- Job: carry three battery packs low between the side rails of a field robot, and let cables through from the axles below.
- Datum: x fore and aft, y across, z up from the part's underside, which is level with the rails' lower edges.
- Rails: inner faces at y = ±58. M4 screws come through from outside at x = ±110, z = 16; no hand reaches behind them later.
- Packs: each 137 x 24 x 43 mm and 0.4 kg, side by side, from x = -144.5 to -7.5. They lift out upward and are held by two 20 mm straps at x = -118 and -34. A foam block 15 mm long stands at each end of them.
- Cables: at x = 0, y = ±44, a clear 34 x 10 mm each inside a rubber edging 1 mm thick.
- Axle parts swing close below.
- Load: 60 N on rough ground. Dust, splashes. One a year.

Three packs in a row are 72 mm wide and the rails stand 116 mm apart, so a plain U of sheet fills the gap and leaves room beside the packs for cables.

I cut it from 2 mm 5052-H32 and bend it twice; this alloy folds to a 2 mm inner radius without cracking. The legs stand 26 mm high against the rails, and hold clinch nuts where the screws arrive, because nobody can hold a loose nut there. The packs rise above the legs and are easy to grip.

The pan is 320 mm long. It takes in the foam block ahead of the packs and extends past the screws at the other end. Each strap passes through two slots of 25 x 4 mm beside the outer packs. The cable holes are 36 x 12 mm slots, which leaves 34 x 10 mm inside the edging. They lie just outside the foam. Nothing of the sheet hangs below its floor, so the axles swing freely.

CAD program (OpenSCAD, mm):

```openscad
// Belly pan.

$fn = 96;

RAIL_Y = 58;
RAIL_T = 4;
RAIL_OUT = RAIL_Y + RAIL_T;
PAN_T = 2;
PAN_HALF = 160;
PAN_H = 26;
PAN_SCREW = [110, 16];
PAN_HOLE_Y = 44;
PAN_HOLE = [36, 12];
BATTERY = [137, 24, 43];
PACK_X = -76;
BAND_X = 42;
BAND_W = 20;
CLINCH_4 = 5.4;
SIDES = [-1, 1];
eps = 0.01;

function corners(a, b, about = [0, 0]) =
    [for (i = SIDES, j = SIDES) about + [i * a, j * b]];

// A rectangle with round corners, standing on y = 0.
module rounded_rectangle(width, height, r) {
    translate([-width / 2 + r, r])
        offset(r = r)
            square([width - 2 * r, height - 2 * r]);
}

// A slot along x, by its overall length and width.
module slot(length, width) {
    hull()
        for (s = SIDES)
            translate([s * (length - width) / 2, 0])
                circle(d = width);
}

// The section of a sheet bent to a U: the outside of its web lies on y = 0, and the legs reach to y = leg.
module channel(outer, leg, t, r) {
    intersection() {
        difference() {
            rounded_rectangle(outer, 2 * (leg + 2 * r + t), r + t);
            translate([0, t])
                rounded_rectangle(outer - 2 * t, 2 * (leg + 2 * r), r);
        }
        translate([-outer / 2, 0])
            square([outer, leg]);
    }
}

PACK_HALF = 1.5 * BATTERY[1];
BAND_SLOTS = corners(BAND_X, PACK_HALF + 1, [PACK_X, 0]);

module pan_openings() {
    for (p = BAND_SLOTS)
        translate(p)
            slot(BAND_W + 5, 4);
    for (s = SIDES)
        translate([0, s * PAN_HOLE_Y])
            slot(PAN_HOLE[0], PAN_HOLE[1]);
}

module belly_pan() {
    difference() {
        rotate([90, 0, 90])
            linear_extrude(height = 2 * PAN_HALF, center = true)
                channel(2 * RAIL_Y, PAN_H, PAN_T, PAN_T);
        translate([0, 0, -eps])
            linear_extrude(height = PAN_T + 2 * eps)
                pan_openings();
        for (s = SIDES)
            translate([s * PAN_SCREW[0], 0, PAN_SCREW[1]])
                rotate([90, 0, 0])
                    cylinder(d = CLINCH_4, h = 2 * RAIL_OUT, center = true);
    }
}

belly_pan();
```
